In a robot's left cheek, loose leads share a room with the front axle's gear. Keep them apart.

Datum: the axle's line, and the floor of the cable passage beneath the gears. The gear is 23.2 mm over its teeth; it and its screw start 9.2 mm above that floor and turn with the wheel. An idler gear follows on the rear side at the same level. The outer cover's inside is at 16.3 mm.

The room is 21.6 mm high and runs from 20.5 mm ahead of the axle to 14 mm behind it. Its corners have a radius of 4.2 mm. The passage floor begins 6 mm ahead of the axle. From 8 mm behind the axle, the floor is cut away from 3 mm below the axle upwards, where the leads leave for the electronics. Leads up to 1 mm thick run beneath the gear, and also rise in front of it. A soft block, 3 mm thick and 7.8 mm tall from the floor, crosses the passage from 3 to 6 mm behind the axle and must stay in place.

Only the leads press on it. 300 a year.

The leads can reach the gear from beneath and from the front, so the guard is a plate with one curved wall. Thin walls in two directions and 300 a year suit powder-printed PA12, which needs no tool.

The plate is 1 mm thick and lies 7.8 mm above the floor. That leaves the leads their passage and the turning parts over 0.4 mm. The wall, also 1 mm, follows the teeth at a 12.2 mm radius, 0.6 mm off their tips. It rises to 0.2 mm under the cover, too small a gap for a lead.

Four legs, 3.4 × 1.6 mm, stand on the passage floor at its upper and lower edges and leave the middle free. The upper rear leg overhangs the cut in the floor and stands on 1.8 mm of its 3.4 mm, which is enough where only leads press. The pairs are 3.4 mm apart, so they straddle the soft block and keep it from tipping. Adhesive holds the guard, which has 0.2 mm of play at the room's walls.

The model, in CadQuery:

```python
"""Lead guard. Shuts the left cheek's cable room off from the gears: a plate beneath the front axle's gear, and a wall round the front of its teeth up to the cover. Its legs straddle the grommet, the soft block across the passage. The origin is on the axle's line at the plate's underside, 7.8 above the passage floor; x points to the rear and z to the cover."""

import cadquery as cq

CORNER = 4.2  # inside corners of the tub's pockets
GAP = 0.8  # gaskets, squeezed
WHEELBASE = 120
AXLES = (-WHEELBASE / 2, WHEELBASE / 2)
TUB_X = 37
DRIVE_MODULE = 0.8
AXLE_TEETH = 27
TIP_ROOM = 0.4
SIDE_ROOM_W = 10.8


def centres(*teeth):
    return DRIVE_MODULE * sum(teeth) / 2


COVER_X = TUB_X + GAP
CHEEK_ROOM_Y = (-80.5, -46)
CABLE_WAY_X = 21.5
GROMMET_Y = -55.5
GROMMET = 3
GUARD_X, GUARD, GUARD_PLAY, GUARD_LEG = 29.3, 1, 0.2, (3.4, 1.6)


def panel(xs, ys, radius, height):
    """A plate with rounded corners between two x and two y."""
    return (
        cq.Workplane("XY")
        .center(sum(xs) / 2, sum(ys) / 2)
        .rect(abs(xs[1] - xs[0]), abs(ys[1] - ys[0]))
        .extrude(height)
        .edges("|Z")
        .fillet(radius)
    )


height = COVER_X - GUARD_PLAY - GUARD_X
room = panel(
    (CHEEK_ROOM_Y[0] - AXLES[0], CHEEK_ROOM_Y[1] - AXLES[0] - GUARD_PLAY),
    (GUARD_PLAY - SIDE_ROOM_W, SIDE_ROOM_W - GUARD_PLAY),
    CORNER - GUARD_PLAY,
    height,
)
inside = centres(AXLE_TEETH + 2) + TIP_ROOM + GUARD_PLAY
outside = inside + GUARD

wall = (
    cq.Workplane("XY")
    .center(inside / 2, 0)
    .slot2D(inside + 2 * outside, 2 * outside)
    .extrude(height)
)
gear_room = (
    cq.Workplane("XY")
    .workplane(offset=GUARD)
    .center(inside / 2, 0)
    .slot2D(3 * inside, 2 * inside)
    .extrude(COVER_X - GUARD_X)
)
legs = (
    cq.Workplane("XY")
    .center(GROMMET_Y - AXLES[0], 0)
    .rarray(GROMMET + GUARD_LEG[0] + 2 * GUARD_PLAY, 2 * (SIDE_ROOM_W - GUARD_PLAY) - GUARD_LEG[1], 2, 2)
    .rect(*GUARD_LEG)
    .extrude(CABLE_WAY_X - GUARD_X)
)

result = wall.intersect(room).cut(gear_room).union(legs)
```
